A spray robot's tilting head has a drive motor that rises through the roof of its cover, and this part encloses it. From the tilt axis, the roof is 31 mm up, and the motor with its gearbox reaches 45 mm up, 42 mm back and, above the roof, up to 59 mm to each side. M3 screws come up through the roof at 54 mm to each side, 23 and 6 mm ahead. A small camera with a 6 mm barrel looks forward 30 mm to the left and 41 mm up. As the head tilts, the part passes a fixed steel strip whose face is 65.5 mm behind the axis. Overspray settles on everything, and the part comes off for service. We need 40 a year, one for each robot.

The lid has to clear a gearbox inside and a steel strip outside, with little room between. It is printed in PA12 powder with 2 mm walls, sealed and painted orange; 40 a year don't pay for a mould.

Its top is 48 mm up, so the inside clears the gearbox's top by 1 mm, as it does the motor's end at the side. A square rear edge at 46 mm back would swing at 66.5 mm radius and hit the strip. Rounded to 6 mm it swings at 64 mm and passes with 1.5 mm to spare. But inside, the round is drawn at 4 mm and clears the gearbox's rear top edge by only 0.4 mm, which a print 0.3 mm out and the play of the screws can use up. Before the lid is made, the inside must be rounded to 3 mm instead: that leaves 0.8 mm, and a wall of 1.6 mm at its thinnest.

Four 8 mm posts hold metal M3 inserts for the screws from below, so no screw head outside fills with foam. A 6.1 mm hole in the front wall takes the camera's barrel.

The part in CadQuery (millimetres):

```python
"""Head lid."""

import cadquery as cq

SIDES = (-1, 1)
INSERT_D = 4
INSERT_L = 4
HEAD_Y = (-37, 46)
SHELL_T, COVER_Z, LID_X, LID_Y, LID_Z, EYE_AT = 2, 31, 62, -30, 48, (30, 41)
LID_R = 6  # the lid's rear edge swings past the steel strip
LID_SCREWS = [(s * 54, y) for s in SIDES for y in (-23, -6)]


def lid_profile(less):
    front, rear, top, radius = LID_Y + less, HEAD_Y[1] - less, LID_Z - less, LID_R - less
    return (
        cq.Workplane("YZ")
        .moveTo(front, COVER_Z)
        .lineTo(rear, COVER_Z)
        .lineTo(rear, top - radius)
        .tangentArcPoint((rear - radius, top), relative=False)
        .lineTo(front, top)
        .close()
    )


screws = cq.Workplane("XY", origin=(0, 0, COVER_Z)).pushPoints(LID_SCREWS)
front_eye = cq.Workplane("XZ", origin=(EYE_AT[0], LID_Y, EYE_AT[1]))

lid = (
    cq.Workplane("XY", origin=(0, (LID_Y + HEAD_Y[1]) / 2, COVER_Z))
    .rect(2 * LID_X, HEAD_Y[1] - LID_Y)
    .extrude(LID_Z - COVER_Z)
    .edges("|Z")
    .fillet(2)
    .faces(">Z")
    .edges()
    .fillet(1.5)
    .intersect(lid_profile(0).extrude(LID_X, both=True))
    .cut(lid_profile(SHELL_T).extrude(LID_X - SHELL_T, both=True))
    .union(screws.circle(8 / 2).extrude(LID_Z - SHELL_T - COVER_Z))
    .cut(screws.circle(INSERT_D / 2).extrude(INSERT_L + 2))
    .cut(front_eye.circle(6.1 / 2).extrude(-SHELL_T))
)

result = lid
```
